When a pool robot's motor reverses, a pawl must hold one drive pinion still, so that the robot turns. Forward, the pinion's ratchet runs under it.
Datum: the ratchet's axis; x through the point where the pawl meets a tooth, y square to it, along the tooth's push; mm.
1. Ratchet: four teeth, root radius 8.7, tip radius 10.3, 3.4 wide.
2. A 6 mm post at (13.5, 19) carries the pawl. Between its shoulder and a washer there are 4.3, which overlap the ratchet's width by about 3.
3. A coil spring, 3.6 outside and 3.0 inside, pushes in +x from a seat at (3.5, 27). At 8 long it gives 0.85 N.
4. Holding load 20 N at the tooth; it must never slip out under load.
5. Runs wet and ungreased at 110 rpm, four clicks a turn. 10,000 a year.

The pawl works as a strut. The tooth pushes its tip toward the post, and because the post lies about 4 mm further out than the contact, the push also swings the tip inward. Load therefore seats it deeper, and the spring only has to bring it back after each tooth. Through the levers of 8 and 19 mm the 0.85 N become about 0.4 N at the tip, which keeps the clicking light.

The tip reaches to radius 8.8 and so overlaps a tooth by 1.5 mm. Over 3 mm of width, 20 N press with 4.4 MPa. To clear a tooth it swings less than 5 degrees.

Acetal runs on post and ratchet without grease. The pawl is 4 mm thick, with a hub of 10.4 mm round a 6.2 mm bore. A tail beyond the hub carries a 2.7 mm peg that keeps the spring in line. It is flat, so a plain two-part mould does.

CAD program (build123d, mm):

```python
"""Pawl. x and y are the brief's; z runs along the ratchet's axis, outward from the robot's middle plane."""

from math import radians, tan
from build123d import *

DRAFT = 0.7
LEAN = tan(radians(DRAFT))
RATCHET_ROOT = 8.7
PAWL_AT = (13.5, 19)
PAWL_X = 103.6
PAWL_T = 4
PAWL_POST = 6
PAWL_SPRING = (0.3, 3.6, 7, 11)
PAWL_TAIL = (11.5, 27)


def peg(at, way, length, d, flare=0):
    """A round of diameter d at `at`, which runs along `way` and widens (flare 1) or narrows (-1) by the draft."""
    plane = Plane(at, z_dir=way)
    return Solid.make_cone(d / 2, d / 2 + flare * LEAN * length, length, plane) if flare else Solid.make_cylinder(d / 2, length, plane)


(x, y), (tail, reach), tip = PAWL_AT, PAWL_TAIL, RATCHET_ROOT + 0.1
with BuildPart() as pawl:
    with BuildSketch(Plane.XY.offset(PAWL_X)):
        Polygon((tip, 0), (tip + 3, 0), (x + 2, y), (x + 1.5, reach + 2.5), (tail, reach + 2.5), (tail, y), (tip + 1.2, y - 4), align=None)
        with Locations(PAWL_AT):
            Circle(PAWL_POST / 2 + 2.2)
            Circle(PAWL_POST / 2 + 0.1, mode=Mode.SUBTRACT)
    extrude(amount=PAWL_T)
    add(peg((tail, reach, PAWL_X + PAWL_T / 2), (-1, 0, 0), 5, PAWL_SPRING[1] - 2 * PAWL_SPRING[0] - 0.3))  # guides the spring

result = pawl.part
```
